Under a survey drone's payload bay is a removable hatch. Design the surround that stiffens the opening in the belly, locates itself there, and receives the hatch's fasteners and seal.

Datum: stations aft of the nose, z up from the wing's chord plane.

- Belly: 0.9 mm ASA, about 130 mm half width at z −110, 202 mm deep at the front of the opening and 192 mm at the rear.
- Opening: stations 495 to 731, everything below z −110, with an 8.5 mm round notch at the middle of each end.
- Hatch: same curve and thickness, 0.5 mm clear along the flanks, 1.95 mm at the ends.
- Six quarter-turn studs, square to the skin at z −123, stations 534, 613 and 692 on both flanks. Their receptacles are 9 mm in diameter and 9 mm long, with the face 1.9 mm inside the outer skin. Each stud sits in a rubber grommet that seals its hole in the hatch; the grommet's 9 mm lip fills the 1 mm between hatch and receptacle.
- Foam seal 3 mm thick, working at 2 mm.
- Landing-gear blocks occupy x 73 to 92 on both sides, up to station 490 and from 732.
- Suction about 20 N; IP54. 120 a year.

The seal only works if its seat keeps the same distance from the hatch all round a doubly curved belly. I make the surround as one ring, so that distance doesn't depend on assembly. Printed PA12 gives the curve and the blind bosses without tooling.

A flange reaches 10 mm beyond the opening and is bonded inside the shell. Within the opening an 8 mm lip, 1.6 mm thick, stands 2 mm behind the hatch's inner face and squeezes the 3 mm foam by a third.

At each end a 1.2 mm rim drops into the opening with 0.25 mm play, and an 8 mm key enters the notch. They place the ring while the adhesive sets.

The six receptacle bosses are 12 mm across with 9.2 mm bores. They are closed at the back, and the grommets' lips lie on the receptacles' faces, so water passing a stud can't enter the bay. Notches clear the landing-gear blocks and show where those go, with 0.25 mm play inboard and toward the opening, and about 4.5 mm outboard. The rear notches leave only 0.75 mm of the flange over 24 mm on each side, which by itself is too little bond to keep water out. So I have their edges coated with thickened epoxy before the blocks go in, and what stays open filled level with the flange. That seals the flange to the block over its full thickness of 3.5 mm, and to 9 mm of shell in the gap outboard, where thickened epoxy doesn't run down the sloping belly.

The model, in FreeCAD:

```python
"""Payload frame. x runs to the right and z up from the chord plane; a station lies at y = -station."""

import math
import FreeCAD as App
import Part
from FreeCAD import Vector

HEIGHT = 380  # chord plane above the floor
BOND = 0.1  # bond line
SEAM = 0.08  # each skin ends this far from the chord plane
PLY = 3
CHORD_AT = (0, 0.002, 0.008, 0.02, 0.04, 0.07, 0.11, 0.16, 0.22, 0.29, 0.36, 0.44, 0.52, 0.6, 0.68, 0.75, 0.82, 0.88, 0.93, 0.965, 0.99, 1)
CHORD_TURN = [math.acos(1 - 2 * f) for f in CHORD_AT]
EDGE = 1.6  # added to each half of an aerofoil, so that both skins fit into the trailing edge
RUN_OUT = (40, 83)  # least and greatest slope at which a skin meets the chord plane
BODY_WALL = 0.9
POD_CUTS = [(0, 0, 1030), (24, 5.5, 1018), (43, 19, 997), (65, 48, 966), (83, 87, 939), (98, 134, 912)]  # x, nose station, tail station
POD_WAIST = [(194, 112), (262, 127), (380, 141), (560, 146), (720, 141), (831, 127), (880, 112)]  # station, half width
POD_ROWS = [(0, 0, 2), (21, 50, 2), (87, 102, 2.1), (194, 155, 2.3), (330, 190, 2.6), (480, 202, 2.7), (640, 200, 2.7),
            (780, 182, 2.6), (880, 134, 2.3), (940, 86, 2.1), (993, 46, 2), (1030, 0, 2)]  # station, depth, fullness of the belly
BLEND = [(111, 190, 882, 158, 0.96), (123, 243, 846, 137, 0.88), (133, 283, 818, 111, 0.76), (144, 312, 803, 76, 0.58), (160, 333, 794, 44, 0.38),
         (188, 352, 784, 27.5, 0.18), (228, 374, 778, 21.5, 0.06), (278, 393, 776, 19.5, 0.01)]  # x, nose, tail, depth, share of the pod's profile
BLEND_END, BODY_ROWS = 332, 60
FAIRING_OUT = 650
BOOM_X = 600
WING_NOSE, WING_TAIL = (452, 10), (781, 1)  # station at BOOM_X, sweep
WING_FOIL = (0.135, 0.022)
KEEL_X = 93.5
PAYLOAD_HATCH = (495, 731)
HATCH_Z = -110
HATCH_FLANGE = 10
HATCH_LIP = 8
LIP_T = 1.6
HATCH_PITCH = 70
SEAL_GAP = 2
RIM_PLAY, RIM_T, RIM_KEY = 0.25, 1.2, 8
STUD_INSET, STUD_LIP = 13, 1
RECEPTACLE_D, RECEPTACLE_L, RECEPTACLE_WALL, RECEPTACLE_EAR = 9, 9, 1.4, 20
BOWS = (462, 760)
SEAT_L = 56
SADDLE_X = 73
FAR = 2100  # beyond everything


def tan(angle):
    return math.tan(math.radians(angle))


def at(x, station, z):
    return Vector(x, -station, z)


def block(xs, ys, zs):
    """A box between two values on each axis."""
    return Part.makeBox(*(abs(b - a) for a, b in (xs, ys, zs)), Vector(min(xs), min(ys), min(zs)))


def about(middle, size):
    return middle - size / 2, middle + size / 2


def aft(*stations):
    return tuple(-s for s in stations)


def faired(rows, where):
    """The values of a table of rows between two of them, on a smooth curve through all."""
    k = min(max(sum(r[0] <= where for r in rows) - 1, 0), len(rows) - 2)

    def slope(i, c):
        before, after = rows[max(i - 1, 0)], rows[min(i + 1, len(rows) - 1)]
        a, b = rows[i][0] - before[0], after[0] - rows[i][0]
        return ((rows[i][c] - before[c]) * b / a + (after[c] - rows[i][c]) * a / b) / (a + b) if a and b else (after[c] - before[c]) / (a + b)

    h = rows[k + 1][0] - rows[k][0]
    t = (where - rows[k][0]) / h
    return [(1 + 2 * t) * (1 - t) ** 2 * rows[k][c] + t * (1 - t) ** 2 * h * slope(k, c) + t * t * (3 - 2 * t) * rows[k + 1][c] + t * t * (t - 1) * h * slope(k + 1, c) for c in range(1, len(rows[0]))]


def ordinate(f, chord, foil):
    """How far the lower surface stands off the chord: NACA four-digit thickness on a camber line that peaks early."""
    thickness, camber = foil
    half = 5 * thickness * (0.2969 * f**0.5 - 0.126 * f - 0.3516 * f**2 + 0.2843 * f**3 - 0.1036 * f**4)
    arch = 4 * f * (1 - f)
    return chord * (half - camber * arch * (1.4 - 0.8 * f)) + EDGE * arch**0.15


def profile(x, nose, tail, heights):
    return [at(x, nose + f * (tail - nose), -max(z, SEAM)) for f, z in zip(CHORD_AT, heights)]


def aerofoil(x):
    nose, tail = (station + (x - BOOM_X) * tan(sweep) for station, sweep in (WING_NOSE, WING_TAIL))
    return profile(x, nose, tail, [ordinate(f, tail - nose, WING_FOIL) for f in CHORD_AT])


def pod_depth(x, station):
    """The pod's cross sections are fuller than half an ellipse below the chord plane."""
    plan = sorted([(s, w * w) for w, *ends in POD_CUTS for s in ends] + [(s, w * w) for s, w in POD_WAIST])
    deep, n = faired([(s, b * b, n) for s, b, n in POD_ROWS], station)
    return math.sqrt(deep) * (1 - (x * x / faired(plan, station)[0]) ** (n / 2)) ** (1 / n)


def run_out(end, near, step=1.0):
    """The tangent with which a profile arrives at the chord plane."""
    way = (end - near) / step
    slope = min(max(1.8 * math.atan2(abs(way.z), abs(way.y)), math.radians(RUN_OUT[0])), math.radians(RUN_OUT[1]))
    return Vector(0, math.copysign(math.cos(slope), way.y), math.copysign(math.sin(slope), way.z)) * (way.Length * (0.6 + 0.4 * math.sin(slope)))


def curve(points):
    """A cubic spline that passes the points at CHORD_TURN and runs out at both ends with the full length of its tangents."""
    knots = [CHORD_TURN[0]] * 3 + CHORD_TURN + [CHORD_TURN[-1]] * 3
    start, end = CHORD_TURN[1] - CHORD_TURN[0], CHORD_TURN[-1] - CHORD_TURN[-2]
    second = points[0] - run_out(points[0], points[1], start) * (start / 3)
    last_but_one = points[-1] - run_out(points[-1], points[-2], end) * (end / 3)
    # each pole is a known point less a share of the next pole
    steps = [(second, 0.0)]
    for i in range(1, len(points) - 1):
        a, b, c, d, e = knots[i + 1:i + 6]
        before = (d - c) ** 2 / ((d - b) * (d - a))
        after = (c - b) ** 2 / ((e - b) * (d - b))
        known, share = steps[-1]
        own = 1 - before - after - before * share
        steps.append(((points[i] - known * before) / own, after / own))
    poles = [last_but_one, points[-1]]
    for known, share in reversed(steps):
        poles = [known - poles[0] * share] + poles
    poles = [points[0]] + poles
    spline = Part.BSplineCurve()
    spline.buildFromPolesMultsKnots(poles, [4] + [1] * (len(points) - 2) + [4], CHORD_TURN, False, 3)
    return spline.toShape()


def body_rows():
    """Profiles of the belly and the centre wing at even steps across the span."""
    cuts = [[0, *(pod_depth(x, nose + f * (tail - nose)) for f in CHORD_AT[1:-1]), 0] for x, nose, tail in POD_CUTS]
    rows = [profile(*cut, heights) for cut, heights in zip(POD_CUTS, cuts)]
    for x, nose, tail, down, share in BLEND:
        wing = [ordinate(f, tail - nose, WING_FOIL) for f in CHORD_AT]
        mixed = [share * p / max(cuts[-1]) + (1 - share) * w / max(wing) for p, w in zip(cuts[-1], wing)]
        rows.append(profile(x, nose, tail, [z / max(mixed) * down for z in mixed]))
    rows += [aerofoil(x) for x in range(BLEND_END, FAIRING_OUT, 60)]
    rows = [[Vector(-p.x, p.y, p.z) for p in row] for row in rows[:0:-1]] + rows
    run = [0]
    for a, b in zip(rows, rows[1:]):
        run.append(run[-1] + math.sqrt(sum((p - q).Length for p, q in zip(a, b))))
    table = [(s, *(c for p in row for c in (p.x, p.y, p.z))) for s, row in zip(run, rows)]
    even = [faired(table, run[-1] * k / BODY_ROWS) for k in range(BODY_ROWS + 1)]
    return [[Vector(*row[k:k + 3]) for k in range(0, len(row), 3)] for row in even]


BELLY = body_rows()


def inner_rows(inset):
    """Profiles of the surface that lies inset within the belly."""
    rows, inner = BELLY, []
    for before, row, after in zip([rows[0], *rows], rows, [*rows[1:], rows[-1]]):
        along = [-run_out(row[0], row[1]), *((p - a).normalize() + (b - p).normalize() for a, p, b in zip(row, row[1:], row[2:])), run_out(row[-1], row[-2])]
        normals = [(b - a).cross(way).normalize() for way, a, b in zip(along, before, after)]
        for k in (0, -1):
            normals[k] = Vector(normals[k].x, normals[k].y, 0) / (1 - normals[k].z ** 2)
        inner.append([p - (Vector(0, n.y, n.z) if row is before or row is after else n) * inset for p, n in zip(row, normals)])
    return inner


def belly_room(inset):
    """All that lies this far within the belly."""
    wires = [Part.Wire([curve(row), Part.makeLine(row[-1], row[0])]) for row in inner_rows(inset)]
    return Part.makeLoft(wires, True, False, False, 8)


def hatch_studs(hatch):
    """A row along the right flank, where they are seen and turned from beside the aircraft: points on the belly and the directions out of it."""
    wires = [Part.Wire([curve(row)]) for row in inner_rows(BODY_WALL + BOND)]
    lining = Part.makeLoft(wires, False, False, False, 8).Faces[0]
    length = hatch[1] - hatch[0]
    count = max(round(length / HATCH_PITCH), 2)
    studs = []
    for k in range(count):
        start = at(0, hatch[0] + length * (k + 0.5) / count, HATCH_Z - STUD_INSET)
        ray = Part.makeLine(start, start + Vector(FAR, 0, 0))
        point = max((v.Point for v in lining.section(ray).Vertexes), key=lambda p: p.x)
        out = lining.normalAt(*lining.Surface.parameter(point))
        if out.x < 0:
            out = -out
        studs.append((point + out * (BODY_WALL + BOND), out))
    return studs


def hatch_box(hatch, inset, ends=None):
    """The hatch's opening, drawn in on all sides, or by another amount at its ends."""
    ends = inset if ends is None else ends
    return block((-FAR, FAR), aft(hatch[0] + ends, hatch[1] - ends), (-FAR, HATCH_Z - inset))


def inward(studs, radius, length, depth):
    """Cylinders that run inward from this depth below the belly, on the right flank and on the left."""
    right = [Part.makeCylinder(radius, length, point - out * depth, -out) for point, out in studs]
    return right + [c.mirror(Vector(0, 0, 0), Vector(1, 0, 0)) for c in right]


RECEPTACLE_FACE = BODY_WALL + STUD_LIP
hatch = PAYLOAD_HATCH

flush, bonded, lip, back = map(belly_room, (BOND, BODY_WALL + BOND, BODY_WALL + SEAL_GAP, BODY_WALL + SEAL_GAP + LIP_T))
studs = hatch_studs(hatch)

keys = [Part.makeCylinder(RIM_KEY / 2, HEIGHT + HATCH_Z - HATCH_LIP, at(0, station, -HEIGHT)) for station in hatch]
rim = hatch_box(hatch, HATCH_LIP - 1, RIM_PLAY).fuse(keys).common(flush)
rebate = hatch_box(hatch, 0, RIM_PLAY + RIM_T).cut(lip)

part = bonded.common(hatch_box(hatch, -HATCH_FLANGE))
part = part.fuse(rim)
part = part.cut(back)
part = part.cut(rebate)
part = part.cut(hatch_box(hatch, HATCH_LIP))
part = part.fuse(inward(studs, RECEPTACLE_EAR / 2, 3, RECEPTACLE_FACE - STUD_LIP + SEAL_GAP + 0.6))
part = part.cut(hatch_box(hatch, STUD_INSET))
part = part.fuse(inward(studs, RECEPTACLE_D / 2 + BOND + RECEPTACLE_WALL, RECEPTACLE_L + RECEPTACLE_WALL, RECEPTACLE_FACE))
part = part.cut(inward(studs, RECEPTACLE_D / 2 + BOND, RECEPTACLE_L, RECEPTACLE_FACE))
for bow in BOWS:  # notches, which locate the landing-gear blocks; the rear ones are filled with thickened epoxy when the blocks are bonded
    for way in (1, -1):
        part = part.cut(block((way * (SADDLE_X - RIM_PLAY), way * (KEEL_X + PLY)), about(-bow, SEAT_L + 2 * RIM_PLAY), (-FAR, FAR)))

result = part.removeSplitter()
Part.show(result)
```
